Two upright members in a V carry each coaxial motor pair of a drone, and this one takes half of the pair's 50 N lift, 25 N upward at the motor axis, back to the body while standing in the propeller wash. Along it from that axis, two motor plates, 2.5 mm thick and 10 mm apart, have 10.1 x 5.3 mm slots centred at 22 mm, and two body plates 25 mm apart, the lower 4 mm thick and the upper 3 mm, have 6.1 x 5.3 mm slots centred at 140.5 mm, where an M3 screw from below must hold the arm with the upper plate off; the spacers between the plates may be 0.05 mm short, motor screw heads reach out to 11.3 mm, and the other member stands at 35° about the same axis. The shop needs 800 a year, cannot cut carbon fibre, and has a 1.5 mm cutter as its finest.

Standing on edge, a 5 mm plate is deep against the lift and thin in the wash. With carbon fibre ruled out, I rout it from phenolic laminate.

Its depth grows from 10 to 25 mm as the bending moment does. Seven windows leave 3 mm bars. The worst place is the open bay nearest the motors, at no more than about 22 MPa, where the laminate bears some 50.

Tabs fit the four slots. The edges stand 0.04 mm proud on each side, so the plates clamp the truss before they meet their spacers. The two edges together have just 0.08 mm to lose, so where the plates clamp them they must be finished to within 0.025 mm each after routing. Reliefs of 0.8 mm radius let the cutter clear the tab shoulders. The plate starts at 12 mm, just past the screw heads.

At the root, a window holds an M3 lock nut 5 mm above the lower edge. The 3.2 mm screw hole is drilled in a jig from the tab's end. It leaves only 0.9 mm of laminate on each side, which is the weak spot.

The model, in FreeCAD:

```python
"""Truss, drawn lying flat: x runs from the motor axis toward the body, y points up from midway between the plates, z goes through the thickness."""

import math

import FreeCAD as App
import Part
from FreeCAD import Vector

BODY_GAP = 25
PINCH = 0.04
RELIEF_R = 0.8  # corner relief for a 1.5 mm cutter; it lies beside the faces by which a tab bears, and leaves them whole
TAB_LEAD = 0.5
ROOT_HOLE, ROOT_SEAT, ROOT_WINDOW = 3.2, 5, (5.7, 6.5)  # a screw up through the lower tab, and the window for its nut
TRUSS_T = 5
TIP_GAP = 10
TRUSS_ENDS, TRUSS_TAPER = (12, 147.5), (33, 131)
TIP_TAB, ROOT_TAB = (17, 27, 2.4), (137.5, 143.5, 2.8)  # from, to, height
TRUSS_BAYS, TRUSS_BAR, TRUSS_CORNER = (36, 56, 82, 110, 136), 3, 1.1
ARC_INSET = 1 - math.sqrt(0.5)  # from a square corner to the middle of its rounding, along x and y, per unit of radius


def half_depth(along):
    """Half the depth of a truss, so far from the motor axis."""
    share = min(max((along - TRUSS_TAPER[0]) / (TRUSS_TAPER[1] - TRUSS_TAPER[0]), 0), 1)
    return (TIP_GAP + share * (BODY_GAP - TIP_GAP)) / 2


def trace(start, steps):
    """Edges from point to point: a step of one point is a line, a step of two is an arc through the first."""
    edges = []
    here = Vector(*start)
    for step in steps:
        points = [Vector(*point) for point in step]
        if len(points) == 1:
            edges.append(Part.makeLine(here, points[0]))
        else:
            edges.append(Part.Arc(here, *points).toShape())
        here = points[-1]
    return edges


def tab_steps(tab, half):
    """A tab on the lower edge of a plate, and the reliefs that undercut its shoulders."""
    start, end, height = tab
    shoulder, tip = -half - PINCH, -half - height
    inset = TAB_LEAD * ARC_INSET
    return [
        [(start - 2 * RELIEF_R, shoulder)],
        [(start - RELIEF_R, shoulder + RELIEF_R), (start, shoulder)],
        [(start, tip + TAB_LEAD)],
        [(start + inset, tip + inset), (start + TAB_LEAD, tip)],
        [(end - TAB_LEAD, tip)],
        [(end - inset, tip + inset), (end, tip + TAB_LEAD)],
        [(end, shoulder)],
        [(end + RELIEF_R, shoulder + RELIEF_R), (end + 2 * RELIEF_R, shoulder)],
    ]


def nut_window():
    """Holds an ISO 10511 M3 nut by its flats; the nut bears on y = 0."""
    width, height = ROOT_WINDOW
    side, inset = width / 2, RELIEF_R * ARC_INSET
    edges = trace((-side, 0), [
        [(side, 0)],
        [(side + RELIEF_R, RELIEF_R), (side, 2 * RELIEF_R)],
        [(side, height - RELIEF_R)],
        [(side - inset, height - inset), (side - RELIEF_R, height)],
        [(-side + RELIEF_R, height)],
        [(-side + inset, height - inset), (-side, height - RELIEF_R)],
        [(-side, 2 * RELIEF_R)],
        [(-side - RELIEF_R, RELIEF_R), (-side, 0)],
    ])
    return Part.Face(Part.Wire(edges)).extrude(Vector(0, 0, TRUSS_T))


def root_hole(tab, edge, thickness):
    """The screw hole from the end of the tab below an edge, up to the nut."""
    base = Vector((tab[0] + tab[1]) / 2, edge - tab[2], thickness / 2)
    return Part.makeCylinder(ROOT_HOLE / 2, tab[2] + ROOT_SEAT, base, Vector(0, 1, 0))


def truss_windows(slope):
    """One opening in the first bay and two triangles in each of the others, drawn between the bars' centre lines."""
    def node(along, side):
        return Vector(along, slope * side * (half_depth(along) - TRUSS_BAR / 2), 0)

    bays = list(zip(TRUSS_BAYS, TRUSS_BAYS[1:]))
    cells = [[node(a, -1), node(b, -1), node(b, 1), node(a, 1)] for a, b in bays[:1]]
    for a, b in bays[1:]:
        cells += [[node(a, -1), node(b, -1), node(b, 1)], [node(a, -1), node(b, 1), node(a, 1)]]
    windows = []
    for cell in cells:
        points = cell[::slope]
        face = Part.Face(Part.makePolygon(points + points[:1]))
        window = face.makeOffset2D(-TRUSS_BAR / 2, join=2).extrude(Vector(0, 0, TRUSS_T))
        corners = [e for e in window.Edges if e.BoundBox.ZLength > TRUSS_T / 2]
        windows.append(window.makeFillet(TRUSS_CORNER, corners))
    return windows


slope = 1

edge = [(along, -half_depth(along) - PINCH) for along in (TRUSS_ENDS[0], *TRUSS_TAPER, TRUSS_ENDS[1])]
lower = trace(edge[0], [
    *tab_steps(TIP_TAB, TIP_GAP / 2),
    [edge[1]],
    [edge[2]],
    *tab_steps(ROOT_TAB, BODY_GAP / 2),
    [edge[3]],
])
upper = [e.mirror(Vector(0, 0, 0), Vector(0, 1, 0)) for e in lower]
tip_end, root_end = [Part.makeLine(Vector(x, y), Vector(x, -y)) for x, y in (edge[0], edge[-1])]
outline = Part.Wire([*lower, root_end, *upper[::-1], tip_end])
truss = Part.Face(outline).extrude(Vector(0, 0, TRUSS_T))

windows = truss_windows(slope)
seat = nut_window().translated(Vector((ROOT_TAB[0] + ROOT_TAB[1]) / 2, ROOT_SEAT - BODY_GAP / 2, 0))
for opening in [*windows, seat, root_hole(ROOT_TAB, -BODY_GAP / 2, TRUSS_T)]:
    truss = truss.cut(opening)

result = truss
Part.show(result)
```
